Ball nut body: passes 18.8 kN peak thrust from screw to slide, greased, 1,200 rpm. 12,000 a year. Datum: front face, z = 0; 0° through a mounting screw.

- Housing: bore 50 H7, seat at z 12. Flange 80 × 12, flats 62; six M8 on 65, at 0, 45, 135, 180, 225, 315°.
- Screw: 32 × 5 right hand; 3.175 balls on 32.6 circle, 45° contact, groove centre at z 0.375, 0°.
- Four bonded deflectors, 6.4 × 13.4, round-ended, falling 35° toward rising angle: z 21, 27.25, 33.5, 39.75 at 225, 315, 45, 135°. Ball mouths 20° either side, 4 wide, roof radius 18.
- End seals: 38.8 free, 38.4 fitted, 2 thick; pegs 1.8 × 1.2 at radius 18.1, 156.6° front, 5.4° rear. Wire rings outside them: 1.2 thick, 39.4 across, closing to 38.33.
- M6 grease nipple, flange rim, 22.5°.

Length: 60 at most.

Rolling contact under 18.8 kN needs a hard raceway on a tough core, so I use 16MnCr5, carburised. The 80 mm flange on a 50 mm barrel would waste most of a bar, so the blank is forged, then turned and milled. After hardening, the groove is lapped, and the barrel is ground; a relief at the shoulder lets the wheel run out.

The groove is a gothic arch of 1.68 mm radius, which touches the ball at 45°. The 32.8 mm bore clears the screw by 0.4 mm a side. Slots of 6.5 × 13.5 mm leave 0.05 mm round each deflector for adhesive. Next to each mouth the groove flares to 0.16 mm off the ball, so the load fades before the slot's edge.

Each end recess is 4.2 mm deep: a 1 mm land, the 1.2 mm wire and the 2 mm seal. The ring's groove is 1.3 mm wide. Peg holes are 2 mm. A 2 mm passage takes grease to the bore behind the front seal. The body is 53 mm long.

The part in build123d (millimetres):

```python
"""Body."""

import math
from build123d import *

LENGTH = 53
BARREL_D = 49.98  # 50 g6, for a housing bored 50 H7
FLANGE_D, FLANGE_T, FLATS = 80, 12, 62
BOLT_D, BOLT_CIRCLE = 9, 65
BOLT_ANGLES = (0, 45, 135, 180, 225, 315)
EDGE = 0.5
RELIEF_D, RELIEF_R, RELIEF_W, RELIEF_RAMP = 49.4, 0.8, 2.5, 1.1  # grinding relief DIN 509 E
LEAD = 5
BALL_D, BALL_CIRCLE, BORE_D = 3.175, 32.6, 32.8
ARCH_R, CONTACT = 1.68, 45  # gothic arch, lapped to size after hardening
BALL_PLAY = 0.005  # at each flank: 0.03 of axial play on the screw; oversize balls preload it
ARCH_OFFSET = ARCH_R - BALL_D / 2 - BALL_PLAY
CIRCUITS = 4
CIRCUIT_STEP = 1.25  # turns of the groove from slot to slot
FIRST_SLOT_Z, FIRST_SLOT_ANGLE = 21, 225
SLOT_L, SLOT_W, SLOT_SLANT, SLOT_EDGE = 13.5, 6.5, 35, 0.4
CHANNEL_W = 3.4
FUNNEL = 0.3
RETURN_ANGLE, LIFT = 20, 1.6  # half the return's span, and a ball's rise over the crest
RUN_IN_R, RUN_IN_RISE = 5, 0.05  # the groove flares on this radius to meet each mouth, its roof a little higher
MOUTH_R = CHANNEL_W / 2 + FUNNEL
RUN_IN_X = BALL_CIRCLE / 2 - FUNNEL + RUN_IN_RISE
RECESS_D, RECESS_EDGE, LAND = 38.4, 0.2, 1
RECESS_R = 0.8
RING_GROOVE_D, RING_GROOVE_W = 39.4, 1.3
WIRE_D = 1.2
WIPER_T = 2
LIP_T = 0.7
PEG_HOLE_D = 2
PEG_HOLE_DEPTH = 1.5
PEG_CIRCLE = 36.2
WIPER_Z = LAND + WIRE_D
RECESS_DEPTH = WIPER_Z + WIPER_T
PORT_D, PORT_DEPTH, PORT_ANGLE = 6, 8, 22.5
PORT_CORE_D, PORT_CORE_DEPTH, PASSAGE_D = 5, 11, 2
SPOT_D, SPOT_DEPTH = 14, 0.8  # the nipple's seat, which nicks the rim's edges
LOW = (Align.CENTER, Align.CENTER, Align.MIN)
GROOVE_Z = (FIRST_SLOT_Z - LEAD / 2 - LEAD * FIRST_SLOT_ANGLE / 360) % LEAD  # the groove's height at angle 0
SLOTS = [(FIRST_SLOT_Z + n * CIRCUIT_STEP * LEAD, (FIRST_SLOT_ANGLE + n * CIRCUIT_STEP * 360) % 360) for n in range(CIRCUITS)]
RETURNS = [Location((0, 0, z), angle) for z, angle in SLOTS]
PORT = Rot(Z=PORT_ANGLE) * Location((FLANGE_D / 2 - SPOT_DEPTH, 0, FLANGE_T / 2), (0, 90, 0))


def polar(r, angle, z=0):
    return Vector(r, 0, z).rotate(Axis.Z, angle)


def groove_angle(z):
    return 360 * (z - GROOVE_Z) / LEAD


ARCH_CENTRE = Vector(BALL_CIRCLE / 2, 0) - polar(ARCH_OFFSET, CONTACT)
ENDS = [Location(), Location((0, 0, LENGTH), 2 * groove_angle(LENGTH / 2)) * Rot(X=180)]
WIPERS = [end * Location((0, 0, WIPER_Z), groove_angle(WIPER_Z + LIP_T / 2)) for end in ENDS]
PEG = Pos(PEG_CIRCLE / 2, 0, WIPER_T)


def ball_centre(angle):
    """A closed circuit, by the angle from its deflector: a helix, and an S that lifts the ball one lead back."""
    t = max(-1, min(1, angle / RETURN_ANGLE))
    rise, back = math.cos(t * math.pi / 2) ** 2, t + math.sin(t * math.pi) / math.pi
    return polar(BALL_CIRCLE / 2 + LIFT * rise, angle, LEAD * (angle / 360 - back / 2))


MOUTHS = [place * Location((0, 0, ball_centre(angle).Z), angle) for place in RETURNS for angle in (RETURN_ANGLE, -RETURN_ANGLE)]


def groove_turn():
    """One turn of the gothic arch, swept along the helix of the balls."""
    with BuildPart() as turn:
        with BuildLine():
            Helix(LEAD, LEAD, BALL_CIRCLE / 2)
        with BuildSketch(Plane.XZ):
            with Locations(ARCH_CENTRE):
                Circle(ARCH_R)
            mirror(about=Plane.XZ, mode=Mode.INTERSECT)
        sweep(is_frenet=True)
    return turn.part


groove = groove_turn()
with BuildPart() as body:
    with BuildSketch():  # flange
        Circle(FLANGE_D / 2)
        Rectangle(FLANGE_D, FLATS, mode=Mode.INTERSECT)
    extrude(amount=FLANGE_T)
    with Locations([polar(BOLT_CIRCLE / 2, angle) for angle in BOLT_ANGLES]):
        Hole(BOLT_D / 2)
    chamfer(body.edges().filter_by(Plane.XY), EDGE)
    with BuildSketch(Plane.XZ):  # barrel
        neck, land = RELIEF_D / 2, FLANGE_T + RELIEF_W
        Polygon((0, FLANGE_T), (neck, FLANGE_T), (neck, land - RELIEF_RAMP), (BARREL_D / 2, land),
                (BARREL_D / 2, LENGTH), (0, LENGTH), align=None)
    revolve(axis=Axis.Z)
    fillet(body.edges().sort_by_distance((neck, 0, FLANGE_T))[0], RELIEF_R)
    chamfer(body.edges().sort_by(Axis.Z)[-1], EDGE)
    for place in RETURNS:  # deflector slots
        with BuildSketch(Plane(place * Plane.YZ.location)):
            SlotOverall(SLOT_L, SLOT_W, rotation=-SLOT_SLANT)
        extrude(amount=BARREL_D, mode=Mode.SUBTRACT)
        barrel = max(body.faces().filter_by(GeomType.CYLINDER), key=lambda face: face.area)
        chamfer(barrel.inner_wires().sort_by(Axis.Z)[-1].edges(), SLOT_EDGE)
    Hole(BORE_D / 2)
    with BuildSketch(Plane.XZ) as recess:  # wiper recesses and ring grooves
        Rectangle(RECESS_D / 2, RECESS_DEPTH, align=Align.MIN)
        fillet(recess.vertices().sort_by_distance((0, 0))[-1], RECESS_R)
        Polygon((RECESS_D / 2, 0), (RECESS_D / 2 + RECESS_EDGE, 0), (RECESS_D / 2, RECESS_EDGE), align=None)
        with Locations((0, LAND)):
            Rectangle(RING_GROOVE_D / 2, RING_GROOVE_W, align=Align.MIN)
        mirror(about=Plane.ZX.offset(LENGTH / 2))
    revolve(axis=Axis.Z, mode=Mode.SUBTRACT)
    with Locations(WIPERS), Locations(PEG):
        Cylinder(PEG_HOLE_D / 2, 2 * PEG_HOLE_DEPTH, mode=Mode.SUBTRACT)
    with Locations(PORT):
        Cylinder(SPOT_D / 2, SPOT_D, align=LOW, mode=Mode.SUBTRACT)
        CounterBoreHole(PORT_CORE_D / 2, PORT_D / 2, PORT_DEPTH, PORT_CORE_DEPTH)
        Hole(PASSAGE_D / 2, FLANGE_D / 2)
    with Locations([(0, 0, GROOVE_Z + z) for z in range(0, LENGTH, LEAD)]):
        add(groove, mode=Mode.SUBTRACT)
    with Locations(MOUTHS), Locations((RUN_IN_X - RUN_IN_R, 0)):  # run-ins, where the balls take up their load
        Torus(RUN_IN_R, MOUTH_R, rotation=(0, 0, 180), mode=Mode.SUBTRACT)

result = body.part
```
